The bend and tool drives meet in this housing, the last link before a painting robot's tool. It swings ±135° in a fork 70 mm wide, in overspray, to IP65. Datum: where the axes cross; x to the tool, y left, z up.

- Left: gear output face at y = 21, spigot 19, six M4 on a 27 circle from 30°, 4 mm pin on that circle; case 58; seal 58 x 66 x 4.
- Right: a shaft cartridge seats at y = -23, pilots 54 and 38, four M3 on a 46 circle at 45°.
- Front: a cap 66 square seats at x = 55, four M3 on a 69 circle at 45°, 3 mm pin at y = 19, z = 28. The gear unit behind it is 55 across and reaches back to x = 37. Behind that stand its six M3 heads, on a 48 circle from straight up, to x = 34, and its shaft housing, 25 across, to x = 21.
- Two mitre gears mesh round the datum and share their grease with that unit.

Bend torque peaks at 51 N m. Yearly need: 400.

Bores from three sides run into one grease room, which a three-armed sand core makes in one piece. A356 keeps weight off the end of the arm.

The housing is a barrel of 36 mm radius, 62 wide, so each side clears the fork by 4 mm. The 66 mm seal leaves 3 mm of wall round it, which settles the radius. Toward the tool the barrel runs into a block 66 high, the same as the cap.

The left spigot bore and the right 54 mm pilot carry the two ends of the bend axis. They are bored in line within 0.02 mm. The wall under the gear output is 5 mm thick, and its pin backs up the six M4.

The front bore is 55 mm to x = 36, then 30 mm on to the mitre gears. Its mouth is chamfered for an O-ring. Two M4 plugs in sunk seats underneath let grease in and out.

The part in build123d (millimetres):

```python
"""Wrist housing."""

from functools import cache
from math import acos, atan2, cos, degrees, dist, radians, sin, tan
from typing import NamedTuple
from build123d import *

DRAFT = tan(radians(1.2))
STOCK = 2  # on cast faces that are machined
LEAD = 0.5  # lead-in of a seat
CORD, THIN_CORD, CRUSH = 1.5, 1, 1.38  # O-rings; a seat's chamfer of CRUSH cords squeezes one by a fifth against pilot and flange
POINT = tan(radians(20))  # a 140 degree drill's cone
PITCH = {3: 0.5, 4: 0.7, 5: 0.8, 6: 1, 8: 1.25, 12: 1.75, 16: 1.5, 32: 1.5}
CLEAR = {3: 3.4, 4: 4.5, 5: 5.5, 6: 6.6, 8: 9}
MARK = 3.175
DOWELS = {3: 8, 4: 10, 5: 16, 6: 16, 10: 20}  # ISO 2338: diameter and length; half of each is pressed in
ALONG_Y = Rot(-90, 0, 0)
ALONG_X = Rot(0, 90, 0)
WRIST_R, WRIST_HALF, WRIST_NECK, WRIST_FACE = 36, 31, 43, 55
CAP_SQUARE = 66
CAP_CORNER_D = 76
CAP_PCD = 69
TOOL_SHOULDER = 40
CAP_DOWEL = (19, 28)  # y and z
CARTRIDGE_D = 54
CARTRIDGE_SPIGOT = 38
CARTRIDGE_SEAT = -23
CARTRIDGE_PCD = 46


class Reducer(NamedTuple):
    """A strain wave unit. z runs from its output face toward its input."""
    size: int
    ratio: int
    flange: float
    bolts: tuple  # circle, count, thread, first angle
    body: float
    seat: float
    length: float
    hub: float
    output: tuple  # circle, count, thread
    bore: float
    bearing: float  # z at which the output ring ends
    cup: float
    grams: tuple  # wave generator, bearing case, circular spline, output ring, flexspline
    dowels: tuple  # diameters in the output and in the case
    nose: float = 3  # how far the output ring stands out of the case
    nested: float = 0  # how deep the cup lies inside the output ring
    spigot: tuple = None  # on the output face: diameter and length
    step: float = 0  # how much larger than its body the case's pilot is

    @property
    def foot(self):
        """z of the cup's mounting face."""
        return self.bearing - self.nested

    @property
    def pilot(self):
        return self.body + self.step


REDUCERS = {"S": Reducer(32, 50, 152, (141, 12, 6, 0), 130, 41, 53, 110, (62, 8, 8), 36, 22.5, 82, (350, 1400, 630, 1060, 125), (6, 5), nose=6, nested=11.5),
            "L": Reducer(32, 80, 122, (112, 12, 5, 0), 100, 45, 57, 80, (55, 8, 8), 22, 15, 82, (480, 840, 330, 510, 140), (6, 4), spigot=(34, 4)),
            "U": Reducer(25, 80, 107, (96, 10, 5, 13.5), 86, 36, 46, 64, (42, 8, 6), 22, 12, 63, (260, 710, 250, 260, 80), (4, 4), spigot=(30, 4)),
            "R": Reducer(20, 50, 80, (72, 8, 4, 22.5), 80, 22, 34, 64, (40, 8, 4), 24, 13.5, 54, (85, 340, 130, 150, 50), (4, 4), nested=8.5),
            "B": Reducer(20, 80, 79, (72, 8, 3, 0), 58, 20, 26, 42, (27, 6, 4), 16, 9.5, 51, (115, 150, 90, 85, 45), (4, 3), spigot=(19, 3), step=6),
            "T": Reducer(14, 50, 55, (48, 6, 3, 0), 41, 10, 30, 30, (17, 6, 3), 10, 6.5, 36, (47, 128, 85, 29, 27), (3, 3), nose=1)}
SEALS = {"S": (130, 145, 7), "L": (100, 115, 7), "U": (86, 100, 7), "R": (80, 90, 5), "B": (58, 66, 4), "T": (TOOL_SHOULDER, 47, 4), "stub": (70, 92, 7), "holder": (30, 42, 5),
         "S input": (45, 58, 7), "L input": (20, 35, 5), "U input": (20, 35, 5), "R input": (35, 47, 5), "B input": (12, 22, 4), "mitre input": (10, 19, 4),
         "S tube": (30, 37, 4), "R tube": (20, 26, 4)}
OUTPUT_AT = {"S": 264, "L": 31, "U": 49, "R": 104, "B": 21, "T": 70.5}  # each output face along its axis
OUTPUT_WALL = {"S": 10, "L": 10, "U": 9, "R": 10, "B": 5}
HOUSING_PLATE = {"L": 5, "U": 5, "B": 4, "T": 3.5}


def facing(way, at=0.0):
    """The plane that looks along way."""
    planes = {"+Z": Plane.XY.offset(at), "-Z": Plane((0, 0, at), (1, 0, 0), (0, 0, -1)), "-Y": Plane.XZ.offset(-at), "+Y": Plane((0, at, 0), (1, 0, 0), (0, 1, 0)),
              "+X": Plane.YZ.offset(at), "-X": Plane((at, 0, 0), (0, 1, 0), (-1, 0, 0))}
    return planes[way]


def spots(way, at, points):
    """A place at each point, with its z along way. Points are (x, y) on Z planes, (x, z) on Y planes and (y, z) on X planes."""
    flip = 1 if way in ("+Z", "-Y", "+X") else -1
    return [facing(way, at).location * Pos(u, flip * v) for u, v in points]


def spot(way, at, point=(0, 0)):
    return spots(way, at, [point])[0]


def on(place, points, z=0.0):
    return [place * Pos(u, v, z) for u, v in points]


def polar(r, angle, centre=(0, 0)):
    return centre[0] + r * cos(radians(angle)), centre[1] + r * sin(radians(angle))


def ring(pcd, count, start=0.0, centre=(0, 0)):
    return [polar(pcd / 2, start + 360 * k / count, centre) for k in range(count)]


def corners(u0, u1, v0, v1, r):
    """The corner circles of a rounded rectangle."""
    return [(u1 - r, v0 + r, r), (u1 - r, v1 - r, r), (u0 + r, v1 - r, r), (u0 + r, v0 + r, r)]


def wrap(circles, inset=0.0):
    """The closed line round circles (u, v, r), anticlockwise; a negative r is a hollow. Gives (start, middle, end, r) of each arc; straights lie between them."""
    circles = [(u, v, r - inset) for u, v, r in circles]
    normals = [degrees(atan2(b[1] - a[1], b[0] - a[0]) - acos(round((a[2] - b[2]) / dist(a[:2], b[:2]), 12))) for a, b in zip(circles, circles[1:] + circles[:1])]
    arcs = []
    for (u, v, r), come, go in zip(circles, normals[-1:] + normals, normals):
        sweep = (go - come) % 360 if r > 0 else -((come - go) % 360)
        arcs.append((*(polar(r, come + sweep * f, (u, v)) for f in (0, 0.5, 1)), r))
    return arcs


def outline(circles, inset=0.0, plane=Plane.XY):
    """The face inside wrap(circles), on a plane."""
    arcs = wrap(circles, inset)
    with BuildSketch(plane) as sketch:
        with BuildLine():
            for (start, middle, end, _), following in zip(arcs, arcs[1:] + arcs[:1]):
                ThreePointArc(start, middle, end)
                if dist(end, following[0]) > 1e-4:
                    Line(end, following[0])
        make_face()
    return sketch.sketch.face()


def prism(face, way, a, b):
    """A sketch drawn out along X, Y or Z from a to b."""
    plane = facing("-Y", b) if way == "Y" else facing("+" + way, a)
    with BuildPart() as part:
        extrude(plane.location * face, amount=b - a, dir=plane.z_dir)
    return part.part


def drafted(circles, y0, y1, inset=0.0, rim=None, slope=DRAFT, edge=0):
    """A side view drawn out from y0 to y1, with draft from the parting at y = 0. It has its given size at y = rim; edge rounds both end faces."""
    rim = max(-y0, y1) if rim is None else rim
    with BuildPart() as part:
        loft([outline(circles, inset + (abs(y) - rim) * slope, facing("-Y", y)) for y in ([y0, 0, y1] if y0 < 0 < y1 else [y0, y1])], ruled=True)
        if edge:
            fillet([e for k in (0, -1) for e in part.faces().sort_by(Axis.Y)[k].edges()], edge)
    return part.part


def turned(profile, place=Location(), blends=()):
    """A profile of (r, z) revolved about the z of a place. blends: (index of a corner, radius)."""
    with BuildPart() as part:
        with BuildSketch(Plane(place * Rot(90, 0, 0))) as sketch:
            Polygon(*profile, align=None)
            for k, r in blends:
                fillet(sketch.vertices().sort_by_distance((*profile[k], 0))[0], r)
        revolve(axis=Axis(place))
    return part.part


def barrel(r, y0, y1, centre=(0, 0), edge=0):
    """A round body along y, with draft from the parting at y = 0."""
    side = [(r + (max(-y0, y1) - abs(y)) * DRAFT, y) for y in ([y0, 0, y1] if y0 < 0 < y1 else [y0, y1])]
    return turned([(0, y0), *side, (0, y1)], Pos(centre[0], 0, centre[1]) * ALONG_Y, [(1, edge), (len(side), edge)] if edge else ())


def rod(d, way, a, b, centre=(0, 0), bore=0):
    """A cylinder along X, Y or Z from a to b."""
    return turned([(bore / 2, 0), (d / 2, 0), (d / 2, b - a), (bore / 2, b - a)], spot("+" + way, a, centre))


def block(x0, x1, y0, y1, z0, z1, edge=0):
    with BuildPart() as part:
        with Locations((x0, y0, z0)):
            Box(x1 - x0, y1 - y0, z1 - z0, align=(Align.MIN,) * 3)
        if edge:
            fillet(part.edges(), edge)
    return part.part


class Cut(NamedTuple):
    """Like features, each under a place whose z points out of the work.

    kind: "tap" (d is the thread), "drill", "ream", "mill" (a round recess), "seat" (a bore that fits, with a lead-in),
    "slot" or "keyseat" (runs for `run` along the place's x), "keyway" (reaches `run` from the axis), "face" (a cutter of d goes round the circles in `run`)
    or "back" (the far side of a wall, faced through the hole `cored`).
    above: how far metal stands over the place. cored: the hole that the casting already has in its floor. lead: a seat's chamfer.
    in_line: a seat that is bored in one set-up with the other seat of its joint.
    """
    kind: str
    name: str
    places: list
    d: float
    depth: float
    through: bool = False
    above: float = 0.0
    cored: float = 0.0
    run: object = None
    lead: float = LEAD
    in_line: bool = False

    @property
    def core(self):
        return round(self.d - PITCH[self.d], 1) if self.kind == "tap" else self.d - 0.2 * (self.kind == "ream")

    @property
    def drilled(self):
        """Depth of the drill's full diameter."""
        if self.kind == "ream":
            return self.depth + 1 + 1.5 * self.through
        return self.depth + (0.3 if self.through else 2 * PITCH[self.d] if self.kind == "tap" else 0)


def tapped(name, places, d, depth, through=False):
    return Cut("tap", name, places, d, depth, through)


def drilled(name, places, d, depth):
    return Cut("drill", name, places, d, depth, True)


def dowel_hole(name, place, d, through=0.0, depth=None):
    """through: the thickness of a wall that it passes."""
    return Cut("ream", name, [place], d, through or depth or DOWELS[d] / 2, bool(through))


def notch(place, d, depth, above=0.0):
    """A zero mark across an edge."""
    return Cut("mill", "zero mark", [place], d, depth, above=above)


def faced(name, places, d, cored=0, above=STOCK):
    return Cut("mill", name, places, d, 0, above=above, cored=cored)


def stepped(name, place, steps, cords={}, in_line=None):
    """A cored bore in steps of (kind, d, depth from the place); the last one goes through. cords: the O-ring at the mouth of a diameter. in_line: the diameter that is line-bored."""
    tops, holes = [0] + [s[2] for s in steps], [s[1] - 2 * STOCK for s in steps[1:] + steps[-1:]]
    return [Cut(kind, f"{name} {d:g}", [place * Pos(0, 0, -top)], d, depth - top, depth == steps[-1][2], cored=hole, lead=CRUSH * cords[d] if d in cords else LEAD, in_line=d == in_line)
            for (kind, d, depth), top, hole in zip(steps, tops, holes)]


def cored(cuts, out=20):
    """The core for a stepped bore, with stock left all round."""
    profile, z = [(0, out)], 0
    for k, c in enumerate(cuts):
        profile += [(c.d / 2 - STOCK, -z + STOCK if k else out), (c.d / 2 - STOCK, -(z := z + c.depth) + (-STOCK - 1 if c.through else STOCK))]
    return turned([*profile, (0, profile[-1][1])], cuts[0].places[0])


def cutter(c):
    """What a feature takes out, about its place."""
    r, top = c.d / 2, c.above + 0.01 * (c.depth > 0)
    if c.kind == "face":
        return prism(outline(c.run, -r), "Z", 0, c.above + 1)
    if c.kind == "keyway":
        return block(0, c.run, -r, r, -c.depth - 1, 1)
    if c.kind == "back":
        return rod(c.d, "Z", -c.depth, 0)
    if c.kind in ("slot", "keyseat"):
        return prism(outline([(0, 0, r), (c.run, 0, r)]), "Z", -c.depth, c.above + 1)
    if c.kind == "seat":
        return turned([(0, top), (r + c.lead + top, top), (r, -c.lead), (r, -c.depth), (0, -c.depth)])
    if c.kind == "mill" or c.through:
        return turned([(0, c.above + 1), (r, c.above + 1), (r, -c.depth), (0, -c.depth)])
    core = c.core / 2
    return turned([(0, top + 1), (r, top + 1), *([(r, -c.depth), (core, -c.depth)] if core < r else []), (core, -c.drilled), (0, -c.drilled - core * POINT)])


def machine(cuts):
    """Cuts the features into the part that is being built."""
    for c in cuts:
        tool = cutter(c)
        add([place * tool for place in c.places], mode=Mode.SUBTRACT)


def flange_holes(axis):
    pcd, count, _, first = REDUCERS[axis].bolts
    return ring(pcd, count, first)


def output_holes(axis):
    """The places of a unit's output screws. Two are left out on S, which is another joint's unit."""
    pcd, count, _ = REDUCERS[axis].output
    return [(u, v) for u, v in ring(pcd, count, 180 / count) if axis != "S" or v > -pcd / 4]


def output_pin(axis):
    pcd, count, _ = REDUCERS[axis].output
    return {"S": polar(pcd / 2, 180 / count - 90), "T": (pcd / 2 + 3, 0)}.get(axis, (pcd / 2, 0))


def output_bore(axis, place, mouth, *hole):
    """A link's bore on a reducer: seal, room round the body, pilot, and the hole through the wall, in steps (kind, d, depth). mouth: z of the link's face.

    Where the joint has a second bearing the pilot is the hole through the wall, which is bored from that bearing's side and takes the output ring's spigot.
    """
    g, (_, seal_d, seal_w) = REDUCERS[axis], SEALS[axis]
    steps = [("mill", g.hub + 1, 0), ("seat", g.spigot[0], OUTPUT_WALL[axis])] if g.spigot else [("seat", g.hub, 0), *hole]
    return stepped(f"{axis} bore", place * Pos(0, 0, mouth), [("seat", seal_d, seal_w), ("mill", g.body + 4, mouth - g.nose + 1), *((kind, d, mouth + depth) for kind, d, depth in steps)],
                   in_line=g.spigot and g.spigot[0])


def output_wall(axis, place):
    """The holes for a reducer's output screws and dowel. R's screws come from inside its cup."""
    g, wall, holes = REDUCERS[axis], OUTPUT_WALL[axis], on(place, output_holes(axis))
    return [tapped("R output screws", holes, g.output[2], wall, True) if axis == "R" else drilled(f"{axis} output screws", holes, CLEAR[g.output[2]], wall),
            dowel_hole(f"{axis} output dowel", place * Pos(*output_pin(axis)), g.dowels[0], wall)]


B_DRIVE = spot("+Y", OUTPUT_AT["B"])  # in the wrist
B_BORE = output_bore("B", B_DRIVE, WRIST_HALF - OUTPUT_AT["B"])
CARTRIDGE_PLACE = spot("-Y", CARTRIDGE_SEAT)
MITRE_BORE = stepped("mitre bore", spot("-Y", -WRIST_HALF), [("seat", CARTRIDGE_D, WRIST_HALF + CARTRIDGE_SEAT), ("seat", CARTRIDGE_SPIGOT, WRIST_HALF + OUTPUT_AT["B"] - OUTPUT_WALL["B"]),
                                                             ("mill", B_BORE[-1].d, WRIST_HALF + OUTPUT_AT["B"])], {CARTRIDGE_SPIGOT: THIN_CORD}, CARTRIDGE_D)
T_FLOOR = OUTPUT_AT["T"] - REDUCERS["T"].length - HOUSING_PLATE["T"] - 1
T_BORE = stepped("T bore", spot("+X", WRIST_FACE), [("seat", REDUCERS["T"].flange, WRIST_FACE - T_FLOOR), ("mill", 30, 44)], {REDUCERS["T"].flange: CORD})
WRIST_PAD = WRIST_R + 1.5
WRIST_PLUGS = [spot("-Z", 1.5 - CAP_SQUARE / 2, (22, 0)), spot("-Z", 1.5 - WRIST_R)]  # grease for T and the mitre gears goes in and out
WRIST_CUTS = [
    faced("left side", [spot("+Y", WRIST_HALF)], 132, SEALS["B"][1] - 2 * STOCK),
    *B_BORE, *output_wall("B", B_DRIVE),
    faced("right side", [spot("-Y", -WRIST_HALF)], 132, CARTRIDGE_D - 2 * STOCK),
    *MITRE_BORE[:2],
    notch(spot("-Y", -WRIST_HALF, (0, WRIST_PAD + 0.8)), MARK, 10),
    tapped("cartridge", on(CARTRIDGE_PLACE, ring(CARTRIDGE_PCD, 4, 45)), 3, 7),
    faced("front", [spot("+X", WRIST_FACE)], 82, REDUCERS["T"].flange - 2 * STOCK),
    *T_BORE,
    Cut("mill", "room for the T screws' heads", spots("+X", T_FLOOR, [(v, u) for u, v in flange_holes("T")]), 6.35, 2.5),
    tapped("end cap", spots("+X", WRIST_FACE, ring(CAP_PCD, 4, 45)), 3, 9),
    dowel_hole("end cap's dowel", spot("+X", WRIST_FACE, CAP_DOWEL), 3),
    faced("grease plugs' recesses", WRIST_PLUGS, 9.525, above=3),
    tapped("grease plugs", WRIST_PLUGS, 4, 6.2),
    drilled("grease ways", WRIST_PLUGS, 3.3, 18),
]


@cache
def wrist_skin():
    half = WRIST_HALF + STOCK
    with BuildPart() as part:
        add(drafted(corners(0, WRIST_FACE + STOCK, -CAP_SQUARE / 2, CAP_SQUARE / 2, 1), -half, half, rim=0))
        add(turned([(0, 0), (34, 0), (34, WRIST_NECK - 4), (CAP_CORNER_D / 2, WRIST_NECK), (CAP_CORNER_D / 2, 60), (0, 60)], ALONG_X), mode=Mode.INTERSECT)
        add(barrel(WRIST_R, -half, half))
        add(drafted(corners(-7, 7, WRIST_R - 6, WRIST_PAD, 1.5), -half, 24) & prism(outline([(0, -50, 8), (0, 14, 8)]), "Z", 0, 50))  # the zero mark's pad
    return part.part


@cache
def wrist_room():
    with BuildPart() as part:
        add([cored(B_BORE), cored(MITRE_BORE), cored(T_BORE), barrel(WRIST_R - 9, CARTRIDGE_SEAT + 11, 12, edge=5)])
    return part.part


skin = wrist_skin()
room = wrist_room()
cuts = WRIST_CUTS

with BuildPart() as part:
    add(skin)
    add(room, mode=Mode.SUBTRACT)
    machine(cuts)

result = part.part
```
